Dirt must be kept out of the greased drive in the middle of a three-jaw gripper, and the cover has to come off for greasing. It sits in a round recess 30.3 mm wide and 0.5 mm deep in the body's face, over three M3 threads on a 22 mm circle at 60, 180 and 300°, which take countersunk screws with 6 mm heads. Counting height from the recess's floor, the drive rises to 0.2 mm below it and the jaws' inner ends to 0.28 mm below; at 0, 120 and 240° the fingers come in to 13.8 mm from the axis beside the cover. The need is 1,500 a year.

With moving pieces 0.2 mm below, the underside has to be flat and without any boss, so a plain disc of sheet does the job. It is laser-cut from 2 mm DC01, drilled and countersunk in a jig, tumbled and blackened.

The disc is 29.8 mm across and drops into the 30.3 mm recess with 0.5 mm of play. Three flats 13.5 mm from the axis leave the closed fingers 0.3 mm of room.

The thickness follows from the screws. A 6 mm head over a 3.2 mm hole needs 1.4 mm of countersink, and 0.6 mm of straight hole remains under it. The upper edge is broken by 0.2 mm.

CAD program (CadQuery, mm):

```python
"""Centre cover."""

import cadquery as cq

BURR = 0.2
LID_D, LID_FLAT_X, LID_T = 29.8, 13.5, 2
LID_SCREW_R = 11
LID_SCREW_HOLE = 3.2
LID_SCREW_HEAD = 6

lid = (
    cq.Workplane("XY")
    .circle(LID_D / 2)
    .extrude(LID_T)
    .polarArray(LID_FLAT_X + LID_D / 2, 0, 360, 3)
    .rect(LID_D, LID_D)
    .cutThruAll()
)
# Tumbled rim
lid = lid.faces(">Z").edges().chamfer(BURR)
lid = (
    lid.faces(">Z")
    .workplane(origin=(0, 0, 0))
    .polarArray(LID_SCREW_R, 60, 360, 3)
    .cskHole(LID_SCREW_HOLE, LID_SCREW_HEAD, 90)
)

result = lid
```
